- Behind an ironworker's flat shear, offcuts leave by a sloping chute. This part closes the way in to the blades above it. Short pieces slide out beneath; long bars, up to 300 × 12, push it open.
- Datum: its hinge axis, which is level and runs across the machine.
- Hinges: two, 60 long, centred 140 to each side. Their webs, 4 thick, end 7 from the axis. Their fixed halves sit on an upright bar, whose face stands 7 inside the axis and reaches 9.5 above and below it.
- Cheeks: two upright plates, 6.35 thick and 400 apart inside. The closed part lies on their edges, which lean outward by 20°, run 1.52 inside the axis and reach 110 from it.
- Chute's floor: 40 from the cheeks' lower ends, square to its slope.
- Motion: 88° outward only. It must fall shut by itself from any position.
- Load: its own weight and the push of hand-fed bar, among scale and dust.
- We need 200 a year.

Gravity can close this flap, so it needs no spring or latch. Opened by 88° from its 20° lean, it stands 18° above level. Its weight still lies outside the hinge axis and brings it back. It needs a stop there: without one, a flap lifted past upright, 160° from shut, falls back against the hinge bar and leaves the way to the blades open. The stop is a piece of 6.35 mm plate, 40 wide and 35 long, welded flat on the outer face, midway between the hinges, and reaching 4.8 mm past the axis. Its upper edge meets the bar at 88°, 6 mm above the axis, where the bar reaches 9.5.

- **Width:** 412.7 mm covers both cheeks to their outer faces, so no slot stays open at the sides.
- **Height:** the sheet starts 7 mm from the axis, where the hinges' webs end, and stops at 110 mm with the cheeks. That leaves the 40 mm mouth for short offcuts.
- **Thickness:** 3.04 mm makes the sheet 41.3 × 10.3 × 0.304 cm³ × 7.85 g/cm³ = 1.0 kg. With the stop's 0.07 kg the flap weighs 1.1 kg, which a bar lifts easily.
- **Corners:** R3.

I choose S235 because the hinges and the stop are welded on. The outline is laser cut in one pass, without bends, and painted together with its hinges.

The model, in FreeCAD:

```python
"""Flat flap, drawn hanging straight down from its hinge axis, which is X. Closed, it leans outward, toward +Y, by 20 degrees."""

import FreeCAD as App
import Part
from FreeCAD import Vector

T3 = 3.04
T6 = 6.35
HINGE_REACH = 7
FLAT_FLAP_L = 110
OFFCUT_HALF = 200
STOP_W = 40
STOP_L = 35
STOP_REACH = 4.8  # past the axis: the stop meets the hinge bar when the flap is open by 88 degrees

half = OFFCUT_HALF + T6
flap = Part.makeBox(2 * half, T3, FLAT_FLAP_L - HINGE_REACH, Vector(-half, -T3 / 2, -FLAT_FLAP_L))
corners = [e for e in flap.Edges if e.BoundBox.YLength > T3 / 2]
flap = flap.makeFillet(3, corners)

# The stop, welded flat on the outer face
stop = Part.makeBox(STOP_W, T6, STOP_L, Vector(-STOP_W / 2, T3 / 2, STOP_REACH - STOP_L))
flap = flap.fuse(stop)

result = flap
Part.show(result)
```
